This ring closes the top of a gearbox neck, where a vertical pinion shaft enters from a hollow leg.

- Datum: z up from the top face of the upper pinion bearing.
- Neck bore: 47 mm, open at z = 8, where the leg's flange is bolted on. The flange is 8 mm thick with a 32 mm bore, which must be centred on the neck.
- Two 20 x 47 bearings lie below. Their outer rings must be held down against a pinion thrust of 0.35 kN.
- A lock nut on the shaft, 32 mm across, turns at z 0 to 6.
- Above it the shaft is 18 mm; its lip seal is 18 x 28 x 6.
- A coupling turns from z = 20 upward.
- Grease below, damp air above; no water may reach the bearings.
- 200 a year.

Four jobs meet in a space 47 mm across: hold the bearings, clear the nut, seat the seal and centre the leg. One turned ring of 6061-T6 does them all, and the 0.35 kN thrust is small for aluminium.

The lower step is 46.96 mm across and 8.7 mm long. At assembly its shoulder is faced back until it stands 0 to 0.03 mm above the neck, never below. The leg's flange then presses on the shoulder and clamps the bearings' outer rings. A groove round it holds a 1.5 mm O-ring in a 1.2 mm gap.

A step of just 8 mm has nothing left to face. Bearings made for pairing may each be 0.25 mm under width; its shoulder then lies 0.5 mm below the neck, and the outer rings are loose. The 8.7 mm step leaves 0.7 mm to face off over bearings of full width, and still 0.2 mm over the narrowest.

The upper step, 31.8 mm across and 6.8 mm long, enters the flange's bore; facing the shoulder brings it to between 7 and 7.5 mm. Its 0.2 mm of play allows for a little weld distortion.

Inside, a 34 x 6.5 mm recess clears the nut, and the seal's seat opens at the top. A 3 mm web is left between them. The wall round the seal is only 1.9 mm, but the flange's bore surrounds it.

CAD program (CadQuery, mm):

```python
"""Seal carrier."""

import cadquery as cq

EDGE = 0.5  # lead-in chamfer
CASE_TOP = 104
PILOT_D = 32
CARRIER_GROOVE = (44.6, 2)
CARRIER_GROOVE_Z = 4
B7204 = (20, 47, 14)
PINION_BEARING_Z = 68
INPUT_SEAL = (18, 28, 6)
NUT_ROOM = (34, 6.5)
SEAL_CARRIER_Z = PINION_BEARING_Z + 2 * B7204[2]
CARRIER_PILOT_L = 7.5
FACING = 0.7  # left on the lower step's shoulder, which is faced to suit the bearings at assembly
PILOT_SPIGOT_D = PILOT_D - 0.2

SEAL_CARRIER_D, SEAL_CARRIER_BORE = B7204[1] - 0.04, INPUT_SEAL[0] + 2

groove = (
    cq.Workplane("XY", origin=(0, 0, CARRIER_GROOVE_Z - CARRIER_GROOVE[1] / 2))
    .circle(B7204[1] / 2)
    .circle(CARRIER_GROOVE[0] / 2)
    .extrude(CARRIER_GROOVE[1])
)

carrier = (
    cq.Workplane("XY")
    .circle(SEAL_CARRIER_D / 2)
    .extrude(CASE_TOP - SEAL_CARRIER_Z + FACING)
    .faces("<Z").edges().chamfer(EDGE)
    .faces(">Z").workplane()
    .circle(PILOT_SPIGOT_D / 2)
    .extrude(CARRIER_PILOT_L - FACING)
    .faces(">Z").edges().chamfer(EDGE)
    .faces(">Z").workplane()
    .cboreHole(SEAL_CARRIER_BORE, INPUT_SEAL[1], INPUT_SEAL[2])
    .faces(">Z").edges(cq.selectors.RadiusNthSelector(0)).chamfer(EDGE)
    .faces("<Z").workplane()
    .hole(NUT_ROOM[0], NUT_ROOM[1])
    .cut(groove)
)

result = carrier
```
